A light strip at a mower's tail shines through this piece, which fills a slot between the upper and lower body shells. Lengths count from the rear axle, heights from the ground. The lower shell's edge lies at 159.7 mm and the upper shell begins at 176 mm; the slot reaches 134 mm to either side at its top and 136 mm at its foot, and its upper corners have a radius of 6 mm. The upper shell's face, extended up to 205 mm, follows there a spline with poles at (-185, 0), (-183, ±42), (-175, ±85), (-162, ±125) and (-149, ±158), and leans outward by 4° on its way down. The lower shell's edge is 3 mm thick and set 2 mm inside that face. Two contact plates, 18 × 0.8 mm, lie on the edge 40 mm to either side. The light strip is 1.6 mm thick, lies between 165 and 173 mm and reaches 63 mm to either side. Expect hosing, sun and light knocks. Quantity: 20,000 a year.

The slot gives the outline and the shells give the curve; what I choose is how the piece stands in them. It must pass light and take knocks at the mower's tail, so I use polycarbonate, which is far tougher than acrylic. It must be a UV-stabilised grade, because plain polycarbonate yellows and turns brittle in the sun.

The wall is 2.5 mm and stands on the lower shell's 3 mm edge, where it is bonded; it overhangs that edge by 0.3 mm on the outside. Its face lies 1.7 mm inside the upper shell's, so that shell meets an obstacle first. The lens ends 0.2 mm below the upper shell.

Two notches in the foot, 18.6 mm wide and 1 mm high, let the contact plates pass under it. The inner face runs parallel to the outer one, so the light strip can be stuck straight onto it. The light is not even: the strip covers only the middle 126 mm of the lens, and its diodes lie against the wall and show as bright points. A diffusing grade softens the points.

It is injection moulded in a polished cavity and drawn upward. The gate sits at the foot, on the joint.

The part in FreeCAD (millimetres):

```python
"""Tail lens."""

import math

import FreeCAD as App
import Part
from FreeCAD import Vector

BROW_Z = 205
NOSE_PLAN = [(409, 0, 7, 27), (408, 46, 7, 28), (402, 94, 7, 31), (384, 131, 9, 40), (350, 158, 11, 39),
             (305, 177, 12, 37), (255, 186, 13, 35), (215, 188, 13, 36), (185, 189, 13, 38)]
SIDE_PLAN = [(140, 190, 13, 42), (80, 190, 13, 42), (0, 190, 13, 38), (-70, 190, 13, 34), (-121, 187, 8, 34)]
TAIL_PLAN = [(-149, 158, 4, 21), (-162, 125, 4, 15), (-175, 85, 4, 13), (-183, 42, 4, 13), (-185, 0, 4, 13)]
LENS_Z = 160
LENS_TOP = 176
LENS_Y = 134
SEAM_GAP = 0.3
SEAM_STEP = 2
CONTACT_Y = 40
CONTACT_WIDTH = 18
CONTACT_SHEET = 0.8


def slope(degrees):
    return math.tan(math.radians(degrees))


def refined(points, times):
    """A finer control polygon of the same closed cubic spline."""
    for _ in range(times):
        ring = [points[-1], *points, points[0]]
        points = [q for a, b, c in zip(ring, ring[1:], ring[2:]) for q in ((a + b * 6 + c) / 8, (b + c) / 2)]
    return points


def all_round(half):
    """A closed ring from its left half, nose first."""
    return [*half, *(Vector(p.x, -p.y, p.z) for p in half[-2:0:-1])]


def outward(ring):
    """The level normals of a ring."""
    return [Vector(b.y - a.y, a.x - b.x, 0).normalize() for a, b in zip([ring[-1], *ring], [*ring[1:], ring[0]])]


def stations():
    """Round the body: place at BROW_Z, level normal and lean."""
    plan = [*NOSE_PLAN, *SIDE_PLAN, *TAIL_PLAN]
    ring = refined(all_round([Vector(x, y, 0) for x, y, *_ in plan]), 2)
    leans = refined([lean for _, _, lean, _ in [*plan, *plan[-2:0:-1]]], 2)
    return list(zip(ring, outward(ring), leans))


def brow_point(station, z, out=0):
    p, way, lean = station
    return Vector(p.x, p.y, z) + way * ((BROW_Z - z) * slope(lean) + out)


def curved_plate(spots, levels):
    """A plate that follows the body; levels: the height and the offsets of its outer and inner face."""
    def section(z, outer, inner):
        curves, ends = [], []
        for out in (outer, inner):
            points = [brow_point(s, z, out) for s in spots]
            curve = Part.BSplineCurve()
            curve.interpolate(Points=points, Parameters=[float(k) for k in range(len(points))])
            curves.append(curve.toShape())
            ends.append((points[0], points[-1]))
        return Part.Wire([curves[0], Part.makeLine(ends[0][1], ends[1][1]),
                          curves[1], Part.makeLine(ends[1][0], ends[0][0])])
    return Part.makeLoft([section(*level) for level in levels], True, True)


body = stations()
middle, foot, top = len(body) // 2, LENS_Z - SEAM_GAP, LENS_TOP - 0.2
outer, inner = -SEAM_STEP + 0.3, -SEAM_STEP - 2.2
lens = curved_plate(body[middle - 15:middle + 16], [(foot, outer, inner), (top, outer, inner)])

corners = [(-LENS_Y - 1, foot - 1), (LENS_Y + 1, foot - 1), (LENS_Y - 1, top), (-LENS_Y + 1, top)]
outline = Part.makePolygon([Vector(-200, y, z) for y, z in [*corners, corners[0]]])
window = Part.Face(outline).extrude(Vector(60, 0, 0))
upper_corners = [e for e in window.Edges if e.CenterOfMass.z > top - 0.1 and abs(e.CenterOfMass.y) > 1]
lens = lens.common(window.makeFillet(6, upper_corners))

for y in (CONTACT_Y, -CONTACT_Y):
    half = CONTACT_SHEET + 0.2
    lens = lens.cut(Part.makeBox(30, CONTACT_WIDTH + 2 * 0.3, 2 * half,
                                 Vector(-200, y - CONTACT_WIDTH / 2 - 0.3, foot - half)))

result = lens.removeSplitter()
Part.show(result)
```
